A vertical 30 mm spindle turns at 5 rpm in two ball bearings, directly below a slot through which water or methanol can drip. We need the cap that retains the bearings and keeps drips out of them.

Datum is the housing's top face, on the spindle's axis. The housing is 62 mm outside and bored to 47 mm. The upper bearing's outer ring lies 2 mm below the face, and the cap may touch it only outside 42 mm diameter. The inner ring and spindle turn. Three M3 threads, 8 mm deep, stand at 120° on a radius of 27.25 mm. A fixed deck lies 25 mm above the face, and the spindle passes up through its slot, which is 34 mm wide.

If the machine jams, the spindle can be pushed upwards with 140 N, and the cap must hold it. One per instrument makes 120 a year.

The cap clamps a ring that stands still and must clear everything that turns. I turn it from 6061 hollow bar, which wastes little material round the large bore, and anodise it against the drips.

A spigot, 46.9 mm outside and 42 mm inside, reaches 2 mm down to the bearing's outer ring. The flange is 62 mm across, like the housing, and 4 mm thick. Three 3.4 mm holes take the screws. In a jam each of them carries 140 / 3 = 47 N, which is little for an M3.

Liquid that lands on the flange would run inwards to the spindle, so a 38 mm collar rises 8 mm above it. The liquid then has to run off over the rim. Inside the collar the bore is 31 mm, which leaves 0.5 mm all round the spindle and no rubbing seal. The top of the collar is 12 mm above the housing, well below the deck.

The cap alone does not keep all drips out. The slot's edges are 34 / 2 = 17 mm from the axis, right above the collar's top, which spans 15.5 to 19 mm, and what lands there or runs down the spindle can enter the 0.5 mm gap and reach the bearings. The cap therefore needs a flinger above it, which I ask of the spindle's designer: EPDM rubber, tight on the spindle, 48 mm across, 4 mm thick and 1 mm above the collar. Its top is 12 + 1 + 4 = 17 mm above the housing, which leaves 8 mm below the deck. A lip 44 mm inside hangs 3 mm down round the collar, so that the liquid drops onto the flange. The lip stands (44 - 38) / 2 = 3 mm off the collar, because a hanging drop of water is 4 to 5 mm wide and would bridge a gap of 1 mm. The model below is the cap alone.

The part in build123d (millimetres):

```python
"""Bearing cap."""

import math
from build123d import *

CLEAR = {3: 3.4, 4: 4.5, 5: 5.5, 6: 6.6}
BEARING_D = 47
BEARING_W = 12
BEARING_Z, BEARING_GAP = 2, 14
HOUSING_D = 62
HOUSING_H = 42
HOUSING_LIP = 42
CAP_SCREW_R, CAP_T, CAP_COLLAR_D, CAP_COLLAR_H = 27.25, 4, 38, 12
BEARING_TOP = BEARING_Z + 2 * BEARING_W + BEARING_GAP
SPINDLE_D = 30
DOWN = (Align.CENTER, Align.CENTER, Align.MAX)
CUT = Mode.SUBTRACT


def vector(way):
    return Vector(*[int(way[0] + "1") * (axis == way[1]) for axis in "XYZ"])


def spots(way, level, points):
    """Places on the plane at level across an axis, each with its z along way; a point gives the other two coordinates."""
    k = "XYZ".index(way[1])
    return [Plane((*p[:k], level, *p[k:]), x_dir=(k > 0, k == 0, 0), z_dir=vector(way)).location for p in points]


def ring(radius, count, first=0):
    return [(radius * math.cos(a), radius * math.sin(a)) for a in (math.radians(first + 360 * k / count) for k in range(count))]


def chamfered(profile):
    """The points (radius, z) of a turned profile; a point's third number is the chamfer there."""
    points = []
    for before, here, after in zip(profile[-1:] + profile, profile, profile[1:] + profile[:1]):
        for other in (before, after) if len(here) > 2 else ():
            share = here[2] / math.dist(here[:2], other[:2])
            points.append(tuple(a + (b - a) * share for a, b in zip(here[:2], other[:2])))
        points += [here] * (len(here) == 2)
    return points


def turned(profile):
    with BuildSketch(Plane.XZ) as section:
        Polygon(*chamfered(profile), align=None)
    revolve(section.sketch, Axis.Z)


def holes(places, d, depth):
    with Locations(*places):
        Cylinder(d / 2, depth, align=DOWN, mode=CUT)


CAP_SCREWS = ring(CAP_SCREW_R, 3)
CAP_SPIGOT = HOUSING_H - BEARING_TOP
BEARING_CAP = [
    (HOUSING_LIP / 2, -CAP_SPIGOT), (BEARING_D / 2 - 0.05, -CAP_SPIGOT, 0.4), (BEARING_D / 2 - 0.05, 0), (HOUSING_D / 2, 0, 0.4), (HOUSING_D / 2, CAP_T, 0.5),
    (CAP_COLLAR_D / 2, CAP_T), (CAP_COLLAR_D / 2, CAP_COLLAR_H, 1), (SPINDLE_D / 2 + 0.5, CAP_COLLAR_H, 0.4), (SPINDLE_D / 2 + 0.5, 0), (HOUSING_LIP / 2, 0)]

with BuildPart() as cap:
    turned(BEARING_CAP)
    holes(spots("+Z", CAP_T, CAP_SCREWS), CLEAR[3], CAP_T)

result = cap.part
```
